Design the sheet for a servo rotor's core, 38.5 mm long in all; we need about 2.2 million sheets a year.

The core is pressed on a ground seat of 22.05 mm. The shaft has a groove 4 mm wide whose floor is 9.9 mm from the axis. Outside, two rows of ten arc magnets are bonded on, each row 19.25 mm long. A magnet spans 33°, has an inner radius of 19.32 mm and is 1.1 mm thick at its edges. The rows must stand 3° apart, to smooth the torque, and the magnets need locating while the adhesive cures. At each end lies a brass ring with ten 3 mm holes, evenly spaced at 16.5 mm radius, one of them in line with the groove.

Peak torque is 7.17 N·m at up to 3000 rpm. The sheets should reach the press as solid blocks.

Two rows 3° apart could mean two different sheets. One is enough: its ring of ten ribs is turned 1.5° from symmetry about the tab that runs in the shaft's groove. Half the core is turned over, which puts its ribs 1.5° off the other way.

The ribs are 0.9 mm wide, in gaps of about 1.0 mm between magnets, and 0.5 mm high, so they stay below the 1.1 mm edges. The body is 38.6 mm in diameter, which leaves 0.02 mm for adhesive.

The 22 mm bore gives 0.05 mm of press fit. The tab is 3.92 mm wide in the 4 mm groove and stops 0.1 mm above its floor, so it sets the angle without upsetting the fit.

The sheet is 0.35 mm electrical steel from a progressive die. Five half-sheared pegs, 1.2 mm in diameter, lock each sheet into the next. There are also five 3 mm holes.

The sheets leave the die as solid blocks of 55, two to a core. If every sheet had pegs, the die would lock each block to the one before it. So on every 55th stroke it pierces the five peg places right through, 1.2 mm in diameter, which makes the first sheet of a block. The next sheet's pegs grip in these holes and, at 0.2 mm high, stay within the 0.35 mm sheet. The first sheet lies at the core's end, so no pegs stand out there. The program builds it as `first_sheet`, and the other 54 as `result`.

The part in CadQuery (millimetres):

```python
"""Rotor lamination. Its ribs stand half the skew off its tab, and the front half of the core is turned over."""

import math
import cadquery as cq

SHEET = 0.35
PEG_D = 1.2
PEG_H = 0.2
POLES, CORE_D, CORE_SEAT, SKEW = 10, 38.6, 22, 3
CORE_KEY = (4, 9.9)                     # each sheet's tab runs in a groove of the shaft: its width, and its floor's radius
CORE_TAB = (CORE_KEY[0] / 2 - 0.04, CORE_KEY[1] + 0.1)
CORE_HOLES, CORE_HOLE_D, CORE_HOLE_R = 5, 3, 14.7
CORE_RIB = (0.9, 0.5)                   # ribs space the magnets: width and height
BALANCE_HOLE_R = 16.5
polar = lambda r, degrees: (r * math.cos(math.radians(degrees)), r * math.sin(math.radians(degrees)))
ROTOR_PEGS = [polar(BALANCE_HOLE_R, 360 / CORE_HOLES * (k + 0.5)) for k in range(CORE_HOLES)]
RIB_ANGLES = [360 / POLES * (k + 0.5) + SKEW / 2 for k in range(POLES)]


def discs(places, d, height, z=0):
    return cq.Workplane("XY", origin=(0, 0, z)).pushPoints(places).circle(d / 2).extrude(height)


rib = (
    cq.Workplane("XY")
    .box(2 * CORE_RIB[1], CORE_RIB[0], SHEET, centered=(True, True, False))
    .edges("|Z").fillet(0.2)
    .translate((CORE_D / 2, 0, 0))
)
tab = (
    cq.Workplane("XY")
    .box(CORE_SEAT / 2 + 1 - CORE_TAB[1], 2 * CORE_TAB[0], SHEET, centered=(False, True, False))
    .edges("|Z").fillet(0.3)
    .translate((CORE_TAB[1], 0, 0))
)

lamination = (
    cq.Workplane("XY")
    .circle(CORE_D / 2)
    .circle(CORE_SEAT / 2)
    .polarArray(CORE_HOLE_R, 0, 360, CORE_HOLES)
    .circle(CORE_HOLE_D / 2)
    .extrude(SHEET)
    .union(tab)
)
for angle in RIB_ANGLES:
    lamination = lamination.union(rib.rotate((0, 0, 0), (0, 0, 1), angle))

lamination = (
    lamination
    .union(discs(ROTOR_PEGS, PEG_D, PEG_H, SHEET))
    .cut(discs(ROTOR_PEGS, PEG_D, PEG_H))
)

result = lamination
```
